A gloved hand turns this sleeve with up to 8 N m to tighten a drill chuck, and the sleeve turns a steel nut inside it. Measured from the tail face of the chuck's body, the nut has a 37.8 mm rim from 29.6 to 32.5 mm and a 34.5 mm collar up to 38 mm, with twelve slots 2.5 mm wide, open to the front and floored at 34.7 mm; a fixed ring, 29.4 mm across, stands inside the collar. The body's nose is 22 mm across and ends at 60 mm, with a 2 mm wire snap ring round it at 57.5 mm, and behind lies a fixed sleeve, 43.5 mm across, whose rim at 23.6 mm is bored 41.5 mm wide and 2 mm deep. Chips and dust must be kept from the bearing behind the nut, which is 37.8 mm across; 100,000 are needed yearly.

I mould it in PA6-GF30, with dome, flutes and front recess formed by the cavity and the rest of the inside by the core, so it leaves in a straight pull. Twelve ribs, 2.2 mm wide, run down the inside of the wall and end as keys in the nut's slots. At about 16 mm radius, 8 N m is 490 N, or 41 N a key, which nylon carries easily.

The sleeve is centred at two places far apart: on the nut's rim, and on the nose with a 22.25 mm bore. A recess in the front takes the snap ring, which keeps the sleeve on with 0.3 mm of float.

The wall is about 2.5 mm, thinned to 2.3 mm round the bearing for clearance. A tongue, 40.8 mm across, laps under the rear sleeve's rim with a 0.4 mm seam outside. The flutes are wide and narrow in turn, start at a plain band beside the seam and run out into the dome.

The part in FreeCAD (millimetres):

```python
"""Front sleeve."""

import math
import FreeCAD as App
import Part
from FreeCAD import Vector

NUT_Z = 30
NUT_L = 8
KEYS = 12
SLOT_DEPTH = 3.3
TRACK_DEPTH = 0.4
NOSE_D = 22
CLIP_WIRE = 2
CLIP_Z = 57.5
SLEEVE_D, SEAM_Z, SEAM_GAP, DRAFT = 43.5, 23.8, 0.4, 1
DOME_Z, DOME_R, FRONT_Z, FRONT_FILLET = 41, 26, 58.8, 0.8
FLUTES, FLUTE_WIDTHS, FLUTE_DEPTH, FLUTE_SLOPE, FLUTE_FLARE = 24, (2.7, 0.7), 0.45, 1.5, 30
FRONT_BAND = 4.3
WALL = 2.55
SKIRT_WALL = 2.3
ROOF_WALL = 2
INNER_FILLET = 1
LIP_D = 40.8
LIP_L = 2
NOSE_PLAY, SLEEVE_FLOAT, RECESS_D = 0.25, 0.3, 26.2
KEY_W, KEY_IN, KEY_LEAD, KEY_DRAFT = 2.2, 15.1, 0.4, 0.6
RECESS_Z = CLIP_Z - CLIP_WIRE / 2 - SLEEVE_FLOAT
LEAN = math.tan(math.radians(DRAFT))
AXIS = Vector(0, 0, 1)


def sleeve_r(z):
    """Outer radius of the sleeves, drafted away from the seam."""
    return SLEEVE_D / 2 - abs(z - SEAM_Z) * LEAN


def dome(z, inset=0.0):
    """Point (r, 0, z) on the front sleeve's dome, or on a face so far inside it."""
    centre_r, centre_z = sleeve_r(DOME_Z) - DOME_R, DOME_Z - DOME_R * LEAN
    return Vector(centre_r + math.sqrt((DOME_R - inset) ** 2 - (z - centre_z) ** 2), 0, z)


def dome_fillet(z, radius, inset=0.0):
    """Start, middle and end of the fillet from the flat at z to the dome, or to a face so far inside it."""
    centre = dome(z - radius, inset + radius)
    end = math.asin((centre.z - DOME_Z + DOME_R * LEAN) / (DOME_R - inset - radius))
    angles = (math.pi / 2, (math.pi / 2 + end) / 2, end)
    return [centre + Vector(radius * math.cos(a), 0, radius * math.sin(a)) for a in angles]


def flutes(z, way):
    """Wide and narrow flutes in turn, with round ends at z; they run out toward the nose (way 1) or the tail (-1)."""
    sin, cos = math.sin(math.radians(FLUTE_SLOPE)), math.cos(math.radians(FLUTE_SLOPE))
    along, normal = Vector(-sin, 0, way * cos), Vector(cos, 0, way * sin)
    floor = App.Placement(
        Vector(sleeve_r(z) - FLUTE_DEPTH, 0, z),
        App.Rotation(along, normal.cross(along), normal, "ZXY"),
    )
    height = 2 * FLUTE_DEPTH
    cuts = []
    for k, width in enumerate(FLUTE_WIDTHS):
        r = width / 2
        top_r = r + height * math.tan(math.radians(FLUTE_FLARE))
        centre = Vector(r, 0, 0)
        round_end = Part.makeCone(r, top_r, height, centre, AXIS, 180).rotated(centre, AXIS, 90)
        section = Part.makePolygon([
            Vector(r, -r, 0),
            Vector(r, r, 0),
            Vector(r, top_r, height),
            Vector(r, -top_r, height),
            Vector(r, -r, 0),
        ])
        groove = Part.Face(section).extrude(Vector(DOME_R - width, 0, 0))
        flute = groove.fuse(round_end).removeSplitter()
        flute.Placement = floor
        cuts += [flute.rotated(Vector(0, 0, 0), AXIS, (n + k / 2) * 360 / FLUTES) for n in range(FLUTES)]
    return cuts


rim, foot, roof, bore = SEAM_Z + SEAM_GAP / 2, NUT_Z + NUT_L - SLOT_DEPTH, RECESS_Z - ROOF_WALL, (NOSE_D + NOSE_PLAY) / 2
lip, skirt, knee, top = rim - LIP_L, NUT_Z - TRACK_DEPTH, dome(DOME_Z + 2, WALL), dome(roof + 0.5, WALL / 2)

# a rib of the wall, whose end stands in a slot of the nut
key_lean = math.tan(math.radians(KEY_DRAFT))
key_lead = KEY_W / 2 + KEY_LEAD * key_lean
key_top = KEY_W / 2 + (top.z - foot) * key_lean
key_section = Part.Face(Part.makePolygon([
    Vector(0, KEY_W / 2 - KEY_LEAD, foot),
    Vector(0, key_lead, foot + KEY_LEAD),
    Vector(0, key_top, top.z),
    Vector(0, -key_top, top.z),
    Vector(0, -key_lead, foot + KEY_LEAD),
    Vector(0, -KEY_W / 2 + KEY_LEAD, foot),
    Vector(0, KEY_W / 2 - KEY_LEAD, foot),
])).extrude(Vector(SLEEVE_D / 2, 0, 0))
key_side = Part.Face(Part.makePolygon([
    Vector(KEY_IN, 0, foot),
    Vector(sleeve_r(foot) - WALL / 2, 0, foot),
    dome(knee.z + 2, WALL / 2),
    top,
    Vector(KEY_IN - (top.z - foot) * LEAN, 0, top.z),
    Vector(KEY_IN, 0, foot),
]))
key_side.translate(Vector(0, -KEY_W, 0))
key = key_side.extrude(Vector(0, 2 * KEY_W, 0)).common(key_section)

front_start, front_middle, front_end = dome_fillet(FRONT_Z, FRONT_FILLET)
inner_start, inner_middle, inner_end = dome_fillet(roof, INNER_FILLET, WALL)
nose = Part.makePolygon([
    front_start,
    Vector(RECESS_D / 2 + CLIP_WIRE * LEAN, 0, FRONT_Z),
    Vector(RECESS_D / 2, 0, RECESS_Z),
    Vector(bore, 0, RECESS_Z),
    Vector(bore, 0, roof),
    inner_start,
])
tail = Part.makePolygon([
    knee,
    Vector(sleeve_r(NUT_Z) - WALL, 0, NUT_Z),
    Vector(sleeve_r(skirt) - SKIRT_WALL, 0, skirt),
    Vector(sleeve_r(lip) - SKIRT_WALL, 0, lip),
    Vector(LIP_D / 2 - LIP_L * LEAN, 0, lip),
    Vector(LIP_D / 2, 0, rim),
    Vector(sleeve_r(rim), 0, rim),
    dome(DOME_Z),
])
profile = Part.Wire(
    nose.Edges
    + [
        Part.Arc(inner_start, inner_middle, inner_end).toShape(),
        Part.Arc(inner_end, dome((inner_end.z + knee.z) / 2, WALL), knee).toShape(),
    ]
    + tail.Edges
    + [
        Part.Arc(dome(DOME_Z), dome((DOME_Z + front_end.z) / 2), front_end).toShape(),
        Part.Arc(front_end, front_middle, front_start).toShape(),
    ]
)
sleeve = Part.Face(profile).revolve(Vector(0, 0, 0), AXIS, 360)
keys = [key.rotated(Vector(0, 0, 0), AXIS, n * 360 / KEYS) for n in range(KEYS)]
sleeve = sleeve.multiFuse(keys).removeSplitter()

result = sleeve.cut(flutes(SEAM_Z + FRONT_BAND, 1)).removeSplitter()
Part.show(result)
```
